Between a robot's elbow motor and its reducer, a short shaft must carry the torque through an oil seal. Measured from the reducer's hub face, the coupling sleeve on the motor side begins at 64 mm. Both have 30 mm involute splines (module 1, 28 teeth); the reducer's bore is 41 mm deep, and in the sleeve the motor's shaft end stands 42 mm in. The seal is for a 35 mm shaft and sits 3 to 10 mm from the reducer's face, with oil on that side. Torque reaches 72 N m both ways at 3,000 rpm. The shaft is pushed in through the seal from the motor's side and needs about 1 mm of end float. Make 800 a year.

The seal decides the middle of this shaft. Its land is 35 mm across, while the splines are 30 mm, so the spline passes through the lip on assembly without cutting it. The land's own edge could still cut it: with only a 0.5 mm chamfer it would meet the lip, about 33 mm wide when free, with a 34 mm edge. So the land's reducer end has a polished lead-in from 32 mm up to 35 mm, at 30° to the axis and 2.6 mm long; it ends short of where the lip runs. The lip rubs at π × 0.035 × 50 = 5.5 m/s, so the land is induction-hardened and ground; 42CrMo4 takes that well.

The land is 63 mm long in a gap of 64 mm. It is too thick to enter either spline, so its two ends hold the shaft in place with 1 mm of float.

Each end has 26 mm of spline behind a 14 mm neck, where the hob runs out. At 143 mm overall the shaft touches neither the bottom of the reducer's bore nor the motor's shaft. The necks, 25.2 mm thick, are the weakest section: 72 N m makes 23 MPa there. The shaft is turned from bar, then hobbed.

CAD program (CadQuery, mm):

```python
"""Elbow (A3) shaft. z = 0 is its end in the reducer, whose hub face lies at z = 39.5 with the end float shared equally."""

import math
import cadquery as cq


def polar(radius, angle):
    return radius * math.cos(math.radians(angle)), radius * math.sin(math.radians(angle))


EDGE = 0.5
SPLINE_LENGTH, RUN_OUT = 26, 14
END_FLOAT = 1  # the land is so much shorter than the gap between the two hubs
A3_SHAFT_D, A3_SHAFT_LENGTH = 35, 144
LEAD_IN_D, LEAD_IN_LENGTH = 32, 2.6  # polished, 30° to the axis; it opens the seal's lip, about 33 wide when free


def tooth_gap(module, teeth, backlash):
    """One flank of an involute tooth gap that lies on +x: its foot, its pitch point and its tip, as (radius, angle)."""
    pitch, pressure = module * teeth / 2, math.radians(20)
    flank = []
    for r in (pitch - 1.05 * module, pitch, pitch + module):
        roll = math.acos(min(pitch * math.cos(pressure) / r, 1))
        half = (math.pi * module / 2 + backlash) / (2 * pitch) + math.tan(roll) - roll - math.tan(pressure) + pressure
        flank.append((r, math.degrees(half)))
    return flank


def hob(module, teeth, start, end):
    """The cutter for involute teeth, with a gap on +x."""
    flank = tooth_gap(module, teeth, 0.04 * module)
    other, root = [(r, -angle) for r, angle in flank[::-1]], (module * (teeth / 2 - 1.25), 0)
    gap = other + [root] + flank
    scale = 1 - 0.02 / (module * teeth)
    cutter = cq.Workplane("XY", origin=(0, 0, start)).circle(module * (teeth / 2 + 2))
    for k in range(teeth):
        p = [polar(r * scale, angle + 360 * k / teeth) for r, angle in gap]
        cutter = cutter.lineTo(*p[0]) if k else cutter.moveTo(*p[0])
        cutter = cutter.threePointArc(p[1], p[2]).threePointArc(p[3], p[4]).threePointArc(p[5], p[6])
    return cutter.close().extrude(end - start)


SPLINE_END = SPLINE_LENGTH + RUN_OUT
spline = 30
neck = spline - 4.8
length = A3_SHAFT_LENGTH - END_FLOAT

# A spline, and a neck for the hob to run out, at each end; the square outer corners are broken
shaft = (
    cq.Workplane("XZ")
    .polyline([
        (0, 0),
        (spline / 2 - EDGE, 0),
        (spline / 2, EDGE),
        (spline / 2, SPLINE_LENGTH - EDGE),
        (spline / 2 - EDGE, SPLINE_LENGTH),
        (neck / 2, SPLINE_LENGTH),
        (neck / 2, SPLINE_END),
        (LEAD_IN_D / 2, SPLINE_END),
        (A3_SHAFT_D / 2, SPLINE_END + LEAD_IN_LENGTH),
        (A3_SHAFT_D / 2, length - SPLINE_END - EDGE),
        (A3_SHAFT_D / 2 - EDGE, length - SPLINE_END),
        (neck / 2, length - SPLINE_END),
        (neck / 2, length - SPLINE_LENGTH),
        (spline / 2 - EDGE, length - SPLINE_LENGTH),
        (spline / 2, length - SPLINE_LENGTH + EDGE),
        (spline / 2, length - EDGE),
        (spline / 2 - EDGE, length),
        (0, length),
    ])
    .close()
    .revolve(360, (0, 0, 0), (0, 1, 0))
    .cut(hob(1, spline - 2, 0, SPLINE_LENGTH))
    .cut(hob(1, spline - 2, length - SPLINE_LENGTH, length))
)

result = shaft
```
